We need the tee-shaped housing that joins a robot arm's last two joints. Let z run back from the last joint's seam, on that joint's axis; the other axis crosses it at z = 46, along x.

The last joint is a cartridge pushed in from z = 0: 62 mm across for 17.5 mm, 50 mm behind that, with its tail and board ending at z = 76 and wires beyond. It is held by six M2.5 screws on 56.5 mm and a 3 mm dowel. At x = 55.5 is the seam of the previous joint: its casting ends there, and ours must end 0.8 mm short of it. Its output has a 28 mm pilot, a lip seal in a 65 mm seat, a face at x = 43.5 with a 3 mm dowel, and six M3 screws on 37 mm, which must be driven from inside before the cartridge goes in. Both neighbours are 70 mm across.

A keypad, 50 mm across, faces rearward on the removable lid. Keep the housing light, as it rides at the arm's end. A stop loads it with 20 N·m. Splashes, IP54. Yearly need: 1,500.

The screws on the side joint decide the shape. They can only be driven straight across the barrel, so the side opposite the neck has to open. I cut it away from z = 26, just behind the cartridge's ledge and just clear of the lowest screw head, and carry the opening round the rear end from z = 93. One L-shaped lid then closes both and carries the keypad.

A356, gravity die cast round a sand core, gives this hollow tee in one piece. The wall is 3.5 mm to save mass at the arm's end. The barrel is 93 mm long up to the lid and narrows slightly to the rear.

The ledge is 8 mm thick and tapped right through for the cartridge. From it a 10 mm wide tab reaches back under the belly and takes a screw that pulls the lid in there; two bosses at z = 93 take the lid's rear screws. The tab passes between the driver's paths. The long edge of the opening leans 3°, for the lid's mould.

The model, in build123d:

```python
"""Wrist 2."""

import math
from collections import namedtuple
from dataclasses import dataclass
from functools import cache
from build123d import *

SHOULDER_HEIGHT, UPPER_ARM, FOREARM = 223.4, 280, 225
WRIST_OFFSET = 117.5
WRIST_DROP = 120
J1_SEAM = 134.5  # above the foot
J2_SEAM, J3_SEAM = 64, 46  # beside J1; the seam of J4 lies in the plane of J3's
J5_SEAM = 64.5  # below J4
J6_SEAM = 46  # in front of J5
SEAM_GAP = 0.8
BASE_R, ELBOW_R, WRIST_R = 45, 43, 35
TEE_WALL = 3.5
STOCK = 1.5  # on the machined faces of castings
PRINT = 25  # length of the core prints
LEAD_IN = 0.5
LEDGE_T, LEDGE_TAP, BACK_FACE, SPOT_FACE = 8, 11.5, 3, 4  # the ledges are tapped right through
DOWEL_L = 8
BOSS_D, BOSS_TAP = 8.4, 8  # for the M3 cover screws
SEAM_LEAN = 3  # degrees, where a cover's seam runs along the pull of its mould
MARK_D, MARK_DEPTH, MARK_L = 1.5, 0.4, 4  # the zero marks at the seams
LIP_SEAT = 1.5
LIP_FLOOR = -5.3
HAUNCH = 3
Arm = namedtuple("Arm", "length r1 r2 step belly waist back blend corner rim floor screws clips ribs flutes notched", defaults=[False])
UPPER = Arm(UPPER_ARM, BASE_R, ELBOW_R, J3_SEAM - J2_SEAM, belly=19, waist=57, back=96, blend=18, corner=32, rim=62, floor=6,
            screws=[(-38, 0), (22, 32), (22, -32), (150, 32), (150, -32), (305, 27), (305, -27)], clips=[(95, 0), (185, 0)], ribs=[95, 150, 185],
            flutes=[[(-8, 27), (90, 29), (165, 28), (245, 23)], [(-22, 20), (90, 20), (170, 19), (262, 11)], [(-25, 12), (80, 12), (150, 10), (222, 9)],
                    [(-20, 3), (45, 4), (100, 2), (160, 0)], [(5, -9), (90, -8), (150, -11), (230, -16)], [(-10, -19), (85, -20), (180, -22), (272, -27)]])
Knee = namedtuple("Knee", "r neck leg blend rim skirt floor screws flutes hooked", defaults=[False])
SHOULDER = Knee(BASE_R, J2_SEAM, SHOULDER_HEIGHT - J1_SEAM, blend=8, rim=2, skirt=44, floor=10, screws=[(-8, 37), (-8, -37), (24, 38), (24, -38)],
                flutes=[[(x, side * y) for x, y in line] for side in (1, -1)
                        for line in ([(-27, 21), (-12, 27), (10, 28), (38, 28)], [(-35, 12), (-14, 17), (10, 18), (40, 18)], [(-38, 3), (-14, 6), (10, 7), (40, 7)])])
WRIST = Knee(WRIST_R, WRIST_OFFSET - J3_SEAM, J5_SEAM, blend=6, rim=2, skirt=36, floor=6, screws=[(-19, 20), (-19, -20)], hooked=True,
             flutes=[[(x, side * y) for x, y in line] for side in (1, -1)
                     for line in ([(-13, 16), (0, 18), (15, 18), (33, 18)], [(-28, 3), (-10, 6), (10, 6), (33, 6)])])
TEE_NECK = WRIST_DROP - J5_SEAM
TEE_LENGTH, TEE_TAIL_R, TEE_EDGE, TEE_BLEND = 106, 33.9, 6, 8
TEE_BELLY, TEE_WAIST, TEE_CAP = 26, -5, 93  # the cover's seam: where the belly begins, its height, and where the cap begins
TEE_SCREWS = [(14, 14), (14, -14)]
TAB_X, TAB_W, TAB_END, BELLY_SCREW_Z, BELLY_SCREW_X = -31.5, 10, 37, 32, -33.7  # a screw from below draws the belly onto its gasket
BEARING_W = 5
SEAL_W = 3
SPRING_W = 1
SNAP_T = 1.2
SET_SCREW_L = 2.5
PILLAR = 22
BRAKE_TURN = 240
J2_CLOCK = -90  # how far J2's cartridge is turned in the upper arm
SHIELD_T = 3
CODE_GAP = 1.75
CODE_T = 2.25
NONIUS_GAP = 1.3
NONIUS_T = 1.6
NONIUS_COLLAR = 5.7
NONIUS_SLIDE = 0.7


@dataclass(eq=False)
class Size:
    """One size of cartridge. z runs from the seam into the casting that holds it; the output lies at -z."""
    name: str
    ratio: int  # of the gear as sold; with its flexspline held, it gives one more
    gear_d: float
    race_d: float
    spline_d: float
    spline_w: float
    flex_d: float
    brim_t: float
    ring_front: float  # the output bearing stands this far out of its casting
    gear_end: float
    o_rings: tuple  # the bores of those on the circular spline and on the flexspline's brim
    cord: float
    ring_pcd: float
    ring_count: int
    ring_screw: float
    ring_lengths: tuple
    out_pcd: float
    out_count: int
    out_length: int
    flange_t: float
    wall_t: float
    pilot_d: float
    body_d: float
    stator_d: float
    stator_bore: float
    stator_w: float
    winding: float
    shaft_d: float
    bearing_d: float
    nest: float  # how far the rear bearing lies inside the winding
    brake_d: float
    brake_w: float
    brake_screw: float
    tube_d: float
    tube_bearing_d: float
    encoder_d: float
    pole: float  # on the outer track of the output encoder
    bus_plug: tuple  # its radius and angle on the board, with its tails outside the code ring; the second one mirrors it
    motor_plug: float  # its radius
    brake_plug: tuple  # its radius and angle

    def __post_init__(self):
        self.spline = self.ring_front - 1 - self.spline_w
        self.out_face = self.spline - self.flange_t
        self.wall_back = self.out_face - self.wall_t
        self.ledge = self.gear_end + 6.5
        self.ledge_end = self.ledge + LEDGE_T
        self.cam, self.cam_end = self.spline + 0.5, self.ring_front - 0.2
        self.shaft_front = self.cam - SNAP_T - 1.2
        self.front_bearing = self.gear_end - 6
        self.seal = self.front_bearing - SEAL_W - 2
        self.stator = self.gear_end + 2.5
        self.stator_end = self.stator + self.stator_w
        self.rear_bearing = self.stator_end - self.nest
        self.brake = self.rear_bearing + BEARING_W + SPRING_W + 1.5
        self.body_end = self.brake - SHIELD_T
        self.brake_pcd = self.brake_d - 2 * self.brake_screw - 1
        self.encoder = self.brake + self.brake_w + 0.4
        self.shaft_end = self.encoder + 2.6
        self.tube_bearing = self.shaft_end + 0.6
        self.board = self.brake + PILLAR
        self.code, self.code_bore = self.board - CODE_GAP - CODE_T, self.encoder_d + 1.4
        self.nonius = self.board - NONIUS_GAP - NONIUS_T
        self.collar_end = self.nonius + NONIUS_T + NONIUS_COLLAR
        self.tube_end = self.collar_end + NONIUS_SLIDE
        self.nose, self.tube_seat, self.spigot_d = self.out_face - 6, self.shaft_front - 0.5, self.tube_d - 0.6
        self.collar_d = self.spigot_d + 2 * SET_SCREW_L
        self.board_hole = self.collar_d + 1.2
        self.pillar_pcd = self.body_d - 7
        self.lead_r = self.stator_d / 2 - 3
        self.ring_turns = [(k + 0.5) * 360 / self.ring_count for k in range(self.ring_count)]
        self.short_turns = self.ring_turns[1::3]
        self.long_turns = [t for t in self.ring_turns if t not in self.short_turns]
        self.out_turns = [(k + 0.5) * 360 / self.out_count for k in range(self.out_count)]
        self.keeper_turns = [360 / self.out_count + t for t in (0, 180)]


LARGE = Size("Large", ratio=120, gear_d=80, race_d=63, spline_d=60, spline_w=7, flex_d=43, brim_t=3, ring_front=-6, gear_end=13, o_rings=(45, 66), cord=1,
             ring_pcd=74, ring_count=12, ring_screw=3, ring_lengths=(25, 35),
             out_pcd=54, out_count=16, out_length=25, flange_t=4, wall_t=6, pilot_d=44, body_d=66, stator_d=54, stator_bore=34, stator_w=30, winding=4,
             shaft_d=17, bearing_d=26, nest=2.5, brake_d=50, brake_w=11, brake_screw=2.5, tube_d=12,
             tube_bearing_d=18, encoder_d=34, pole=1.5, bus_plug=(24, 18.5), motor_plug=23.5, brake_plug=(23.5, BRAKE_TURN))  # size 17
SMALL = Size("Small", ratio=100, gear_d=62, race_d=47, spline_d=45, spline_w=5, flex_d=29, brim_t=2, ring_front=-3, gear_end=11, o_rings=(30, 50), cord=0.8,
             ring_pcd=56.5, ring_count=9, ring_screw=2.5, ring_lengths=(20, 30),
             out_pcd=37, out_count=6, out_length=20, flange_t=3, wall_t=5, pilot_d=28, body_d=50, stator_d=38, stator_bore=23, stator_w=20, winding=3.5,
             shaft_d=15, bearing_d=24, nest=-0.5, brake_d=36, brake_w=11, brake_screw=2, tube_d=10,
             tube_bearing_d=15, encoder_d=29, pole=1.28, bus_plug=(21, 22.5), motor_plug=16.5, brake_plug=(21, 220))  # size 11
PITCH = {2: 0.4, 2.5: 0.45, 3: 0.5, 4: 0.7, 6: 1, 8: 0.5, 16: 1.5}  # M8 and M16 are fine threads
TAP_ROOM = 1.6  # pitches of drilled hole under a thread
UP = (Align.CENTER, Align.CENTER, Align.MIN)
FLIP = Rot(180, 0, 0)


def polar(d, turns, z=0):
    return [(d / 2 * math.cos(math.radians(t)), d / 2 * math.sin(math.radians(t)), z) for t in turns]


def chamfered(corners):
    """An outline of (r, z) points; a third number breaks that corner by so much."""
    points = []
    for before, (r, z, *size), after in zip(corners[-1:] + corners, corners, corners[1:] + corners[:1]):
        here = Vector(r, z)
        points += [tuple(here + (Vector(*p[:2]) - here).normalized() * size[0])[:2] for p in (before, after)] if size else [(r, z)]
    return points


def turned(corners):
    with BuildPart() as part:
        with BuildSketch(Plane.XZ):
            with BuildLine():
                Polyline(chamfered(corners), close=True)
            make_face()
        revolve(axis=Axis.Z)
    return part.part


def sleeve(inner_d, outer_d, z0, z1):
    return turned([(inner_d / 2, z0), (outer_d / 2, z0), (outer_d / 2, z1), (inner_d / 2, z1)])


Holes = namedtuple("Holes", "name kind d depth spots way")  # kind: drill, flat, ream or tap


def holes(name, kind, d, depth, spots, way, frame=Location()):
    """Like holes that start at spots and run along +z (way 1) or -z (way -1) of frame."""
    return Holes(name, kind, d, depth, [(frame * Pos(s)).position for s in spots], frame.z_axis.direction * way)


def first_drill(h):
    """Size and depth of the drill that comes before a tap or reamer."""
    if h.kind == "tap":
        return round(h.d - PITCH[h.d], 2), h.depth + TAP_ROOM * PITCH[h.d]
    return (round(h.d) - 0.2, h.depth + 0.6) if h.kind == "ream" else (round(h.d, 2), h.depth)


def drilled(table):
    """What drills, reamers and taps take away."""
    cuts = []
    for h in table:
        d, end = first_drill(h)
        r = d / 2
        step = [(r, h.depth), (r, end)] if end > h.depth else []
        tool = turned([(0, 0), (h.d / 2, 0), (h.d / 2, h.depth), *step, (0, end + (0 if h.kind == "flat" else 0.36 * r))])
        cuts += [Plane(spot, z_dir=h.way).location * tool for spot in h.spots]
    return cuts


@cache
def tee_skin(wall=0):
    """Wrist 2: z from the seam of J6 to the rear, x toward J5."""
    with BuildPart() as tee:
        add(turned([(0, -STOCK), (WRIST_R - wall, -STOCK), (TEE_TAIL_R - wall, TEE_LENGTH - wall), (0, TEE_LENGTH - wall)]))
        fillet(tee.edges().sort_by(Axis.Z)[-1], TEE_EDGE - wall)
        with Locations(Plane((0, 0, J6_SEAM), x_dir=(0, 0, 1), z_dir=(1, 0, 0))):
            Cone(WRIST_R - 1.2 - wall, WRIST_R - wall, TEE_NECK + STOCK, align=UP)
        fillet(tee.edges().filter_by(GeomType.BSPLINE), TEE_BLEND + wall)
    return tee.part


def across(corners, radius):
    """A prism through a whole link, from an outline in XZ; its corners with a third entry are rounded."""
    with BuildPart() as prism:
        with BuildSketch(Plane.XZ) as side:
            with BuildLine():
                Polyline([c[:2] for c in corners], close=True)
            make_face()
            for x, z, grow in (c for c in corners if len(c) > 2):
                fillet(side.vertices().sort_by_distance((x, z, 0))[0], radius + grow)
        extrude(amount=BASE_R + PRINT, both=True)
    return prism.part


def tee_opening(lift, reach=PRINT):
    far, end, lean = WRIST_R + reach, TEE_LENGTH + reach, (TEE_CAP - TEE_BELLY) / 2 * math.tan(math.radians(SEAM_LEAN))
    return across([(-far, TEE_BELLY + lift), (TEE_WAIST - lean - lift, TEE_BELLY + lift, -lift),
                   (TEE_WAIST + lean - lift, TEE_CAP + lift, lift), (far, TEE_CAP + lift), (far, end), (-far, end)], 10)


def leg_frame(k):
    return Plane((k.leg, 0, 0), x_dir=(0, 0, 1), z_dir=(-1, 0, 0)).location


Axle = namedtuple("Axle", "size holder seat turner socket")  # the link that holds the cartridge and the one on its output, each with the joint's place in it
JOINTS = {
    "J1": Axle(LARGE, "shoulder", leg_frame(SHOULDER), "base", Pos(0, 0, J1_SEAM)),
    "J2": Axle(LARGE, "upper arm", Rot(0, 0, J2_CLOCK), "shoulder", Pos(0, 0, -SHOULDER.neck) * FLIP),
    "J3": Axle(LARGE, "upper arm", Pos(UPPER_ARM, 0, UPPER.step) * Rot(0, 0, 180), "forearm", FLIP),
    "J4": Axle(SMALL, "forearm", Pos(FOREARM, 0, 0) * Rot(0, 0, 180), "wrist 1", Pos(0, 0, -WRIST.neck) * FLIP),
    "J5": Axle(SMALL, "wrist 1", leg_frame(WRIST), "wrist 2", Plane((TEE_NECK, 0, J6_SEAM), x_dir=(0, 0, 1), z_dir=(1, 0, 0)).location),
    "J6": Axle(SMALL, "wrist 2", Location(), "tool", FLIP),
}
MARKS = {"J1": (BASE_R, 90, 135), "J2": (BASE_R, -90 - J2_CLOCK, 90), "J3": (ELBOW_R, 90, -90),
         "J4": (WRIST_R, -90, 90), "J5": (WRIST_R, -90, 0)}  # radius, and angle on holder and turner


def zero_marks(link):
    """Short grooves on both sides of a seam, which meet at the joint's zero."""
    table = []
    for name, (r, held, turning) in MARKS.items():
        a, d = JOINTS[name], 2 * (r - MARK_DEPTH) + MARK_D
        if link == a.holder:
            table.append(holes("zero mark", "flat", MARK_D, MARK_L, polar(d, [held]), 1, a.seat))
        if link == a.turner != "base":
            table.append(holes("zero mark", "flat", MARK_D, MARK_L, polar(d, [turning], -SEAM_GAP), -1, a.socket))
    return table


def seats(link):
    return [(a.size, a.seat) for a in JOINTS.values() if a.holder == link]


def sockets(link):
    return [(a.size, a.socket) for a in JOINTS.values() if a.turner == link]


def seat_outline(j):
    """What is bored away for a cartridge: the seam face, the H7 seat of the output bearing, the ledge and the way for the motor."""
    r, way = j.gear_d / 2 + 0.01, j.body_d / 2 + 0.4
    return [(0, -5), (j.gear_d / 2 + 7, -5), (j.gear_d / 2 + 7, 0), (r, 0, LEAD_IN), (r, j.ledge), (way, j.ledge), (way, j.ledge_end + 1), (0, j.ledge_end + 1)]


def socket_outline(j):
    """What is bored away for an output flange: the seam face, the shroud with the seal's seat, the H7 pilot and the spot face under the screws."""
    r, seal, pilot, spot = j.gear_d / 2 + 0.5, j.gear_d / 2 + LIP_SEAT, j.pilot_d / 2, j.out_pcd / 2 + SPOT_FACE
    back = j.wall_back - BACK_FACE
    return [(0, 5), (j.gear_d / 2 + 7, 5), (j.gear_d / 2 + 7, -SEAM_GAP), (seal, -SEAM_GAP, 0.3), (seal, LIP_FLOOR), (r, LIP_FLOOR),
            (r, j.out_face), (pilot, j.out_face, LEAD_IN), (pilot, j.wall_back), (spot, j.wall_back), (spot, back), (0, back)]


def ledge_holes(link):
    return [holes("cartridge screws", "tap", j.ring_screw, LEDGE_TAP, polar(j.ring_pcd, j.long_turns, j.ledge), 1, at) for j, at in seats(link)]


def joint_holes(link):
    table = [holes("cartridge dowel", "ream", 3.02, DOWEL_L / 2 + 0.5, polar(j.ring_pcd, [0], j.ledge), 1, at) for j, at in seats(link)]
    for j, at in sockets(link):
        table += [holes("output screws", "drill", 3.4, j.wall_t + 1, polar(j.out_pcd, j.out_turns, j.out_face), -1, at),
                  holes("output dowel", "ream", 3.03, j.flange_t + 0.3, polar(j.out_pcd, [0], j.out_face), -1, at)]
    return table


Core = namedtuple("Core", "sand prints")


def flange_wall(j):
    """The wall for an output flange, which thickens at its back where it meets the link's own wall."""
    r, back = j.gear_d / 2, j.wall_back - STOCK
    return turned([(0, 5), (r + 8, 5), (r + 8, back - HAUNCH), (r + 0.7, back - HAUNCH), (r - HAUNCH - 0.7, back), (0, back)])


def cored(link, room, inside, opening):
    """The sand core of a link: its room less ledges, flange walls, bosses and ribs, with a print at every opening."""
    prints = []
    for j, at in seats(link):
        r, way, end = j.gear_d / 2 - STOCK, j.body_d / 2 + 0.6, j.tube_end + 4
        prints.append(at * turned([(0, -PRINT), (r + 9, -PRINT), (r + 9, 0.2 - STOCK), (r, 0.2 - STOCK), (r, j.ledge - STOCK, 1.2),
                                   (way - STOCK, j.ledge - STOCK), (way - STOCK, j.ledge_end - 1), (way, j.ledge_end - 1), (way, end), (0, end)]))
    for j, at in sockets(link):
        r, pilot, end = j.gear_d / 2 - STOCK, j.pilot_d / 2 - STOCK, j.wall_back - 4
        prints.append(at * turned([(0, PRINT), (r + 9, PRINT), (r + 9, STOCK - SEAM_GAP), (r, STOCK - SEAM_GAP), (r, j.out_face + STOCK, 1.2),
                                   (pilot, j.out_face + STOCK), (pilot, end), (0, end)]))
    ledges = [at * sleeve(0, j.gear_d + 6, -5, j.ledge_end) for j, at in seats(link)]
    walls = [at * flange_wall(j) for j, at in sockets(link)]
    with BuildPart() as core:
        add(room)
        for feature in ledges + walls + inside:
            add(feature, mode=Mode.SUBTRACT)
        for feature in prints + [opening]:
            add(feature)
    return Core(core.part, prints + [opening])


def boss(x, y, toward, z0, z1, d=BOSS_D):
    """A screw boss along z, with a web to the wall that lies toward that angle."""
    with BuildPart() as post:
        with BuildSketch(Plane.XY.offset(z0)):
            with Locations(Pos(x, y) * Rot(0, 0, toward)):
                SlotCenterPoint((10, 0), (0, 0), d)
        extrude(amount=z1 - z0)
    return post.part


def outward(x, y, length):
    """The angle at which the wall lies nearest, in a link whose axes stand at 0 and length."""
    return math.degrees(math.atan2(y, x - min(max(x, 0), length)))


def bored(link, casting, table):
    """A casting after the mill: seats, sockets and holes."""
    with BuildPart() as part:
        add(casting)
        add([at * turned(seat_outline(j)) for j, at in seats(link)] + [at * turned(socket_outline(j)) for j, at in sockets(link)], mode=Mode.SUBTRACT)
        add(drilled(ledge_holes(link) + joint_holes(link) + zero_marks(link) + table), mode=Mode.SUBTRACT)
    return part.part


BELLY_SCREW = Plane((BELLY_SCREW_X, 0, BELLY_SCREW_Z), x_dir=(0, 1, 0), z_dir=(-1, 0, 0)).location
TEE_HOLES = [holes("cover screws", "tap", 3, BOSS_TAP, [(x, y, TEE_CAP) for x, y in TEE_SCREWS], -1),
             holes("belly screw", "tap", 3, BOSS_TAP, [(0, 0, BELLY_SCREW_X - TAB_X)], -1, BELLY_SCREW)]


def tee_tab(stock=0):
    """It reaches from the ledge under the cover's belly, and takes the belly screw."""
    with BuildPart() as tab:
        with Locations((TAB_X - stock, 0, TAB_END)):
            Box(TAB_W, TAB_W + 2 * stock, TAB_END - SMALL.ledge, align=(Align.MIN, Align.CENTER, Align.MAX))
    return tab.part


def tee_core():
    bosses = [boss(x, y, outward(x, y, 0), TEE_CAP - 7, TEE_CAP + 3) for x, y in TEE_SCREWS]
    return cored("wrist 2", tee_skin(TEE_WALL), [*bosses, tee_tab(1)], tee_opening(STOCK) - tee_tab(1))


with BuildPart() as casting:
    add(tee_skin())
    add(tee_core().sand, mode=Mode.SUBTRACT)
    add(tee_opening(0) - tee_tab(), mode=Mode.SUBTRACT)

result = bored("wrist 2", casting.part, TEE_HOLES)
```
